A pipe crawler of 22.5 kg drives at up to 35 m/min with its camera out in front, and needs a bumper that meets pipe walls first. After a hard knock the bumper may be bent, but not the camera. It is fixed to two steel plates on the hull's front face, each 44 mm high and 4 mm thick, with outer edges 34 mm from the middle plane. From the hull's face and the plates' mid-height, the camera reaches 178 mm forward, 48 mm to each side and 24 mm down. Two lamp legs reach 62 mm to each side and 20 mm down, between 10 and 34 mm ahead. Everything must pass a 200 mm pipe whose axis lies 6 mm above the plates' mid-height. Sewage, 200 a year.

One continuous rod does this with no joint in front. I bend it from 6 mm cold-drawn stainless 304, with every bend at a 9 mm radius so that one set of tooling makes them all.

Each end stands upright along a plate's outer edge, which gives about 40 mm of weld. The rod then runs forward 34 mm below the plates' mid-height. Its top passes 7 mm under the camera and 11 mm under the lamp legs. It widens from 37 to 58 mm off the middle plane, so that it stands outside the camera, and crosses over with 12 mm to spare ahead of it.

It is no handle. Lifted by the front bar, the crawler tips up on its rear wheels. Their axle stands 493 mm behind the bar, and the weight acts about 123 mm ahead of that axle, so the bar takes 221 N x 123 / 493 = 55 N. This puts 27.5 N x 190 mm = 5.2 N m into each leg, about 250 MPa in a 6 mm rod, and a jerk can double it. Cold-drawn rod yields at some 400 MPa, but beside the welds the heat can leave as little as 210 MPa. It can bend there, and bending is also how it spares the camera.

The model, in CadQuery:

```python
"""Guard. Cold-drawn rod. It fends off pipe walls and is no handle: a hard knock bends it and spares the camera.

x runs to the tail, z up. The hull's front face lies at x = -177, the plates' mid-height at z = 125, and the middle plane at y = 0.
"""

from math import tan
import cadquery as cq

HULL_FRONT = -177
GUARD_D, GUARD_Z, GUARD_FRONT, GUARD_Y, GUARD_NECK_Y, GUARD_JOG_X, GUARD_BEND_R = 6, 91, -370, 58, 37, -254, 9
GUARD_SCREW_ZS = (112.5, 137.5)


def rod(corners, bend_r, d):
    """Round rod along a path; bend_r is the radius of every bend."""
    points, edges = [cq.Vector(*c) for c in corners], []
    start = points[0]
    for a, b, c in zip(points, points[1:], points[2:]):
        u, v = (b - a).normalized(), (c - b).normalized()
        back = bend_r * tan(u.getAngle(v) / 2)
        bend_start, bend_end = b - u * back, b + v * back
        edges.append(cq.Edge.makeLine(start, bend_start))
        edges.append(cq.Edge.makeTangentArc(bend_start, u, bend_end))
        start = bend_end
    edges.append(cq.Edge.makeLine(start, points[-1]))
    path = cq.Wire.assembleEdges(edges)
    profile = cq.Plane(origin=points[0], normal=points[1] - points[0])
    return cq.Workplane(profile).circle(d / 2).sweep(path, transition="transformed")


def mirrored_path(*half):
    return [*[(x, -y, z) for x, y, z in half], *reversed(half)]


GUARD_X = HULL_FRONT - GUARD_D / 2
GUARD_PATH = mirrored_path(
    (GUARD_X, GUARD_NECK_Y, GUARD_SCREW_ZS[1] + 6),
    (GUARD_X, GUARD_NECK_Y, GUARD_Z),
    (GUARD_JOG_X + GUARD_Y - GUARD_NECK_Y, GUARD_NECK_Y, GUARD_Z),
    (GUARD_JOG_X, GUARD_Y, GUARD_Z),
    (GUARD_FRONT, GUARD_Y, GUARD_Z),
)

result = rod(GUARD_PATH, GUARD_BEND_R, GUARD_D)
```
